When a centrifuge lid shuts, this lever must tell a microswitch; when the lid rises it must let go at once and help push the lid up. Take the 2.5 mm pivot pin as datum. The lid's edge, with a round-topped notch of 4.5 mm radius, lands from 17.4 mm in front of the pin, presses down 2.5 mm and stops with the notch's crown 1.7 mm above the pin. The switch's plunger touches the lever 8.8 mm below and 1.9 mm behind the pin, moves rearward, needs 1.5 N and has 1.5 mm of travel, which must not be used up. A return spring, 4 mm inside, pushes up with 4 N, 5.5 mm in front and 1.1 mm below the pin. Side cheeks stand 10.2 mm apart. Drips may reach it. Each machine has two, so 40,000 are needed a year.

A downward push has to become a rearward one, which is a bell crank. The arms are in the ratio 8.8 to 17.4, so 2.5 mm at the lid becomes about 1.3 mm at the plunger, inside its 1.5 mm.

The front arm is a peg with a half-round top of 4.2 mm radius, which fits the lid's notch with 0.3 mm of play. It is a hollow shell, open below, with walls of about 1.6 mm, so it neither sinks nor holds water. Its rounded tip reaches 18.6 mm from the pin.

The barrel is 9.6 mm long, which leaves 0.3 mm to each cheek and keeps the peg from tilting sideways. The lower arm is a plain plate, 7.4 mm wide and 2.2 mm thick, and a short spigot centres the spring. Acetal turns dry on the steel pin. The mould parts through the barrel, with a side pin for the bore.

The model, in FreeCAD:

```python
"""Switch lever. A bell crank about the origin: the lid presses its round peg down, and its arm throws a lid switch."""

import FreeCAD as App
import Part
from FreeCAD import Vector
from math import cos, radians, sin, tan

PEG_R = 4.2
PIN_D = 2.5
PIN_PLAY = 0.2
PIVOT_Y = -48
PEG_BACK = 8.5
PEG_TIP = 18.5
PEG_UNDER = 2.5
BARREL_D, BARREL_L, WEB_W, WEB_T, ARM_Y, ARM_L = 5.4, 9.6, 7.4, 2.2, 0.8, 10
LEVER_SPRING_Y = PIVOT_Y - 5.5


def arch(radius, top, bottom):
    """A round-topped section, for the peg and its hollow, whose sides have draft."""
    centre = top - radius
    x, z = radius * cos(radians(2)), centre + radius * sin(radians(2))
    foot = radius + (top - radius - bottom) * tan(radians(2))
    crown = Part.Arc(Vector(x, 0, z), Vector(0, 0, top), Vector(-x, 0, z)).toShape()
    sides = Part.makePolygon([Vector(-x, 0, z), Vector(-foot, 0, bottom), Vector(foot, 0, bottom), Vector(x, 0, z)])
    return Part.Face(Part.Wire([crown] + sides.Edges))


def spigot(length=3):
    """Centres a return spring"""
    body = Part.makeCylinder(1.8, length - 0.5, Vector(0, 0, -1))
    tip = Part.makeCone(1.8, 1.3, 1.5, Vector(0, 0, length - 1.5))
    return body.fuse(tip)


def peg(inset=0):
    body = arch(PEG_R - inset, PEG_R - inset, -PEG_UNDER).extrude(Vector(0, -PEG_TIP - 1, 0))
    height = 2 * PEG_R
    lean = height * tan(radians(1))
    radius = 6.6 - inset
    front = Part.makeCone(radius, radius - lean, height, Vector(0, 6.5 - PEG_TIP, -PEG_UNDER))
    back = -PEG_BACK - inset
    side = Part.makePolygon([
        Vector(-height, back, -PEG_UNDER),
        Vector(-height, back - lean, height - PEG_UNDER),
        Vector(-height, -2 * PEG_TIP, height - PEG_UNDER),
        Vector(-height, -2 * PEG_TIP, -PEG_UNDER),
        Vector(-height, back, -PEG_UNDER),
    ])
    return body.common(front).common(Part.Face(side).extrude(Vector(2 * height, 0, 0)))


def arm_section(z, inset=0):
    x, y = WEB_W / 2 - inset, WEB_T / 2 - inset
    corners = [(-x, -y), (x, -y), (x, y), (-x, y), (-x, -y)]
    return Part.makePolygon([Vector(u, ARM_Y + v, z) for u, v in corners])


def cross_cylinder(radius):
    return Part.makeCylinder(radius, BARREL_L, Vector(-BARREL_L / 2, 0, 0), Vector(1, 0, 0))


# web, barrel, arm and the spring's spigot
web = Part.makeBox(WEB_W, PEG_BACK + 1, WEB_T, Vector(-WEB_W / 2, -PEG_BACK - 1, -WEB_T / 2))
lever = peg().fuse(web).cut(peg(1.6))
arm = Part.makeLoft([arm_section(0), arm_section(-ARM_L, ARM_L * tan(radians(0.5)))], True, True)
lever = lever.fuse(cross_cylinder(BARREL_D / 2)).fuse(arm)
lever = lever.cut(cross_cylinder((PIN_D + PIN_PLAY) / 2))
spring_seat = App.Placement(Vector(0, LEVER_SPRING_Y - PIVOT_Y, -WEB_T / 2), App.Rotation(Vector(1, 0, 0), 180))
lever = lever.fuse(spigot().transformed(spring_seat.toMatrix()))

result = lever.removeSplitter()
Part.show(result)
```
